- Holds the top plate of a small quadcopter 6.8 mm above its upper circuit board.
- An M2 screw runs through the board, this part and the plate; board and plate have 2.2 mm holes.
- The hole's centre lies 2.5 mm from the board's edge, and nothing may overhang that edge.
- Clamping force: allow 100 N. The board is glass-fibre laminate and must not be crushed.
- The height must not settle, as the plate clears a camera by only 0.9 mm.
- Four in each craft, 2,000 a year; crashes and dry outdoor use.

Clamping force and a steady height call for metal, and a plain turned sleeve is enough. It is 6061-T6, 6.8 mm long, anodised.

An outside diameter of 3.5 mm keeps it 0.75 mm inside the board's edge. After the 0.15 mm outer chamfers, each end face is 3.2 mm across. Round a 2.2 mm hole that leaves 4.2 mm² of contact, so 100 N presses on the laminate with about 24 MPa, which it bears easily.

The 2.1 mm bore slides over the M2 screw and keeps the sleeve nearly central. It has no thread: the screw passes right through, so one screw clamps everything and the sleeve can go on either way up.

The part in OpenSCAD (millimetres):

```openscad
// Post.

$fn = 96;

post_d = 3.5;
post_bore = 2.1;
post_l = 6.8;
edge = 0.15;
eps = 0.01;

module chamfered_cylinder(d, h, c) {
    r = d / 2;
    rotate_extrude()
        polygon([
            [0, 0], [r - c, 0], [r, c],
            [r, h - c], [r - c, h], [0, h]
        ]);
}

module post() {
    difference() {
        chamfered_cylinder(post_d, post_l, edge);
        translate([0, 0, -eps])
            cylinder(d = post_bore, h = post_l + 2 * eps);
    }
}

post();
```
